A camera hangs between the two cheeks of a gimbal fork. Each cheek is open on its outer side, where the tilt motor or the tilt bearing goes in. Close that opening; the same piece has to serve both sides.

- Cheek: round, 42 mm across, with a 28 mm opening. Datum is its flat outer face.
- Three holes for 2.2 mm thread-forming screws lie on a 35 mm circle, 120° apart. The screw heads are 4.2 mm across and 1.8 mm high, and should not stand out.
- Motor side: the motor ends 0.5 mm below the face.
- Bearing side: six thin wires leave a hollow shaft 4 mm below the face and must turn sideways without being squeezed.
- The cap is in plain view and gets knocked in handling.
- 200 a year.

The bearing side sets the depth: 4 mm is little for six wires to turn in. I hollow the cap by 3 mm over the full 28 mm opening, which gives them 7 mm. The motor side doesn't need this, but one shape serves both.

Overall the cap is 42 mm across, like the cheek, and 4 mm thick. That leaves a 1 mm cover over the hollow, thin enough that I choose aluminium 6061-T6 for the knocks. It is turned, with a 1 mm bevel round the edge so that no sharp corner catches.

The screws sit in the solid rim. Counterbores of 4.5 mm, 2.5 mm deep, sink the heads below the front face and leave 1.5 mm of metal under them. Between counterbore and hollow 1.25 mm remains. Toward the edge, the counterbores reach out to 19.75 mm from the centre, and this limits the bevel. One of 3 mm would start at 18 mm and cut into them, so that the outer edge of each head stood 0.9 mm out of the bevel. The 1 mm bevel starts at 20 mm, outside the counterbores, and the heads lie 0.7 mm deep all round. The counterbores and the hollow are cut on the mill.

CAD program (CadQuery, mm):

```python
"""Cheek cap."""

import cadquery as cq

CLEAR = {2: 2.4, 2.5: 2.9, 3: 3.4, 4: 4.5, 5: 5.5}
CHEEK_D = 42
CHEEK_BORE = 28
CHEEK_PCD = 35
CHEEK_CAP_T = 4

r, t = CHEEK_D / 2, CHEEK_CAP_T
cap = (
    cq.Workplane("XY")
    .circle(r)
    .extrude(t)
    .faces(">Z")
    .edges()
    .chamfer(1)     # the bevel stays outside the counterbores
    .faces("<Z")
    .workplane(origin=(0, 0, 0))
    .hole(CHEEK_BORE, t - 1)
    .faces(">Z")
    .workplane(origin=(0, 0, t))
    .polarArray(CHEEK_PCD / 2, -90, 360, 3)
    .cboreHole(CLEAR[2], 4.5, t - 1.5)
)

result = cap
```
